Design the worm that turns a rotary table's wheel at 45:1. The wheel has 45 teeth of module 2 in nitrided steel, and the shaft centres are 60 mm apart. The work should not drive the worm backwards.

Along the worm's axis, in mm from below the wheel's centre:
- bearing pair, bore 17, x −68 to −44, held by an M17 × 1 nut 10 long on the outer side;
- needle bearing for a 20 shaft, x 42 to 58;
- lip seal for a 17 shaft, x 62 to 69;
- spur gear, bore 14, 12 wide from x 73, with a 5 mm key.

The worm enters from the nut's end through a 35 mm bore. At 36 N m on the wheel it carries 800 N of thrust and 2.0 N m, at up to 900 rpm in an oil bath. We build 1,200 a year and have no thread grinder.

With 60 mm centres and a 90 mm wheel, the worm's pitch diameter is 120 − 90 = 30 mm. One start gives 45:1 and a lead angle of atan(2/30) = 3.8 degrees, low enough to resist back-driving while flank friction stays above 0.063.

The thread is 34 mm over its tips, which passes the 35 mm bore, and 44 mm long. Necks of 24 mm lie below its 25 mm root, so the threading tool runs out freely.

I turn it from 31CrMoV9 and nitride it, because nitriding distorts little and the thread can't be ground afterwards. The thread is lapped and hard-coated, since steel runs on steel. The journals are ground.

Towards the gear, diameters fall from the neck to 20, 17 and 14 mm, so needle bearing, seal and gear each meet their own seat. The keyway is open at the end, and an M5 thread there holds the gear.

The model, in CadQuery:

```python
"""Worm, drawn about z: z is the brief's x, from below the wheel's centre towards the gear."""

from math import pi, radians, tan
import cadquery as cq

K5 = 0.01
POINT = 0.3  # height of a drill's point, in diameters

WORM_CENTRES = 60
WORM_MODULE, WHEEL_TEETH = 2, 45
WORM_D, WORM_LEAD, WORM_HALF = 2 * WORM_CENTRES - WORM_MODULE * WHEEL_TEETH, pi * WORM_MODULE, 22
WORM_TIP_D, WORM_ROOT_D, WORM_ROOT_W, WORM_NECK_D = WORM_D + 2 * WORM_MODULE, WORM_D - 2.5 * WORM_MODULE, 1.3, 24
THRUST_BEARING, THRUST_X, NEEDLE_BEARING, NEEDLE_X = (17, 40, 12), -44, (20, 26, 16), 42
WORM_SEAL = (17, 30, 7)
WORM_SEAL_X = 62
NUT_X = THRUST_X - 2 * THRUST_BEARING[2]
GEAR_X = 73
GEAR_W = 12
SHAFT_D = 14
SHAFT_KEY = 5
KEY_SUNK = 3
SHAFT_END = GEAR_X + GEAR_W - 0.2
TAP_D, TAP_PITCH, TAP_DEPTH = 5, 0.8, 11
NUT_RELIEF_D, NUT_RELIEF_Z, NUT_RELIEF_W = THRUST_BEARING[0] - 1.6, NUT_X - 1, 2.5

# Diameters and heights of the turned outline, with its chamfers and the nut's relief groove
WORM = [
    (0, NUT_X - 11),
    (THRUST_BEARING[0] - 2 * 0.8, NUT_X - 11),
    (THRUST_BEARING[0], NUT_X - 11 + 0.8),
    (THRUST_BEARING[0], NUT_RELIEF_Z),
    (NUT_RELIEF_D, NUT_RELIEF_Z),
    (NUT_RELIEF_D, NUT_RELIEF_Z + NUT_RELIEF_W),
    (THRUST_BEARING[0] + K5, NUT_RELIEF_Z + NUT_RELIEF_W),
    (THRUST_BEARING[0] + K5, THRUST_X),
    (WORM_NECK_D - 2 * 0.5, THRUST_X),
    (WORM_NECK_D, THRUST_X + 0.5),
    (WORM_NECK_D, -WORM_HALF - 3),
    (WORM_TIP_D, -WORM_HALF),
    (WORM_TIP_D, WORM_HALF),
    (WORM_NECK_D, WORM_HALF + 3),
    (WORM_NECK_D, NEEDLE_X - 4 - 0.5),
    (WORM_NECK_D - 2 * 0.5, NEEDLE_X - 4),
    (NEEDLE_BEARING[0], NEEDLE_X - 4),
    (NEEDLE_BEARING[0], WORM_SEAL_X - 2 - 1),
    (NEEDLE_BEARING[0] - 2 * 1, WORM_SEAL_X - 2),
    (WORM_SEAL[0], WORM_SEAL_X - 2),
    (WORM_SEAL[0], GEAR_X - 0.5),
    (WORM_SEAL[0] - 2 * 0.5, GEAR_X),
    (SHAFT_D - 0.02, GEAR_X),
    (SHAFT_D - 0.02, SHAFT_END - 0.3),
    (SHAFT_D - 0.02 - 2 * 0.3, SHAFT_END),
    (0, SHAFT_END),
]

worm = (
    cq.Workplane("XZ")
    .polyline([(d / 2, z) for d, z in WORM])
    .close()
    .revolve(360, (0, 0, 0), (0, 1, 0))
)

# One turn of the thread's gap
flank = (WORM_TIP_D + 1 - WORM_ROOT_D) / 2 * tan(radians(20))
turn = (
    cq.Workplane("XZ")
    .polyline([
        (WORM_ROOT_D / 2, -WORM_ROOT_W / 2),
        (WORM_TIP_D / 2 + 0.5, -WORM_ROOT_W / 2 - flank),
        (WORM_TIP_D / 2 + 0.5, WORM_ROOT_W / 2 + flank),
        (WORM_ROOT_D / 2, WORM_ROOT_W / 2),
    ])
    .close()
    .sweep(cq.Wire.makeHelix(WORM_LEAD, WORM_LEAD, WORM_D / 2), isFrenet=True)
)
for k in range(-5, 5):
    worm = worm.cut(turn.translate((0, 0, k * WORM_LEAD)))

# Keyway, open at the shaft's end
keyway = (
    cq.Workplane("YZ", origin=(SHAFT_D / 2 - KEY_SUNK, 0, GEAR_X + GEAR_W / 2 + 5))
    .slot2D(GEAR_W + 10, SHAFT_KEY, 90)
    .extrude(KEY_SUNK + 2)
)
worm = worm.cut(keyway)

# Tapped hole; under the thread the drill leaves two pitches for the tap's lead
drill_d, drill_depth = TAP_D - TAP_PITCH, TAP_DEPTH + 2 * TAP_PITCH
gear_tap = (
    cq.Workplane("XZ", origin=(0, 0, SHAFT_END))
    .polyline([
        (0, 0),
        (TAP_D / 2, 0),
        (TAP_D / 2, -TAP_DEPTH),
        (drill_d / 2, -TAP_DEPTH),
        (drill_d / 2, -drill_depth),
        (0.01, -drill_depth - POINT * drill_d),
        (0, -drill_depth - POINT * drill_d),
    ])
    .close()
    .revolve(360, (0, 0, 0), (0, 1, 0))
)

result = worm.cut(gear_tap)
```
